The hood of an outdoor griddle swings on two of these, one at each side. Measure along the axis inward from the hood's outer face.

- Hood: 0.8 mm sheet with an 11.4 mm hole. It must turn freely through 100°, with about 0.5 mm of end play.
- Plate wall: outer face 12.5 mm in, 3 mm thick, 8.4 mm hole. The part is clamped rigidly to it.
- Behind the wall: a 2 mm spring washer and an M8 dome nut with 9.6 mm of blind thread.
- It is fitted from outside, and must be held there while the nut is tightened.
- Load: 240 N across the axis at the hood sheet, when somebody pushes the open hood.
- Rain, grease, and a plate at up to 300 °C.
- Quantity: 200,000 a year.

Clamping to the wall and turning in the hood are kept apart by a shoulder. It is 11 mm in diameter and 13 mm long: 12.5 mm to the wall plus 0.5 mm of play under the head. The nut pulls the shoulder against the wall and can't pinch the hood.

The M8 end is 12.5 mm long. Wall and washer use 5 mm, so 7.5 mm enters the nut and 2.1 mm of its blind thread stays free.

The weakest section is the thread's 6.5 mm root. Even if it took the whole moment, with the end play taken up outwards, 240 N x 12.6 mm over 26.6 mm³ is 114 MPa.

Stainless steel 304 stands the rain and heat. The screw is cold headed with its socket, and the thread is rolled. The 14 mm head overlaps the hood's hole by 1.3 mm all round; its knurl and 4 mm hexagon socket hold it while the nut is tightened.

The part in CadQuery (millimetres):

```python
"""Pivot screw. z = 0 is the underside of its head, 0.5 mm outside the hood's outer face; inward is -z."""

import math

import cadquery as cq

M8 = 8
PLATE_W = 559
HOOD_W = 584
PIVOT_D = 11
PIVOT_HEAD_D = 14
PIVOT_HEAD = 4
PIVOT_THREAD = 12.5
PIVOT_PLAY = 0.5
PIVOT_KEY = 4
PIVOT_SOCKET = 3
PIVOT_SHOULDER = (HOOD_W - PLATE_W) / 2 + PIVOT_PLAY


def turned(*profile):
    """A solid of revolution about z, from (radius, z) corners."""
    return cq.Workplane("XZ").polyline(profile).close().revolve(360, (0, 0, 0), (0, 1, 0))


PIVOT_PROFILE = [(0, PIVOT_HEAD), (PIVOT_HEAD_D / 2 - 0.8, PIVOT_HEAD), (PIVOT_HEAD_D / 2, PIVOT_HEAD - 0.8), (PIVOT_HEAD_D / 2, 0), (PIVOT_D / 2, 0), (PIVOT_D / 2, -PIVOT_SHOULDER),
                 (M8 / 2, -PIVOT_SHOULDER), (M8 / 2, 0.8 - PIVOT_SHOULDER - PIVOT_THREAD), (M8 / 2 - 0.8, -PIVOT_SHOULDER - PIVOT_THREAD), (0, -PIVOT_SHOULDER - PIVOT_THREAD)]

socket = (
    cq.Workplane("XY", origin=(0, 0, PIVOT_HEAD))
    .polygon(6, PIVOT_KEY / math.cos(math.pi / 6))
    .extrude(-PIVOT_SOCKET)
)
screw = turned(*PIVOT_PROFILE).cut(socket)  # its head is knurled

result = screw
```
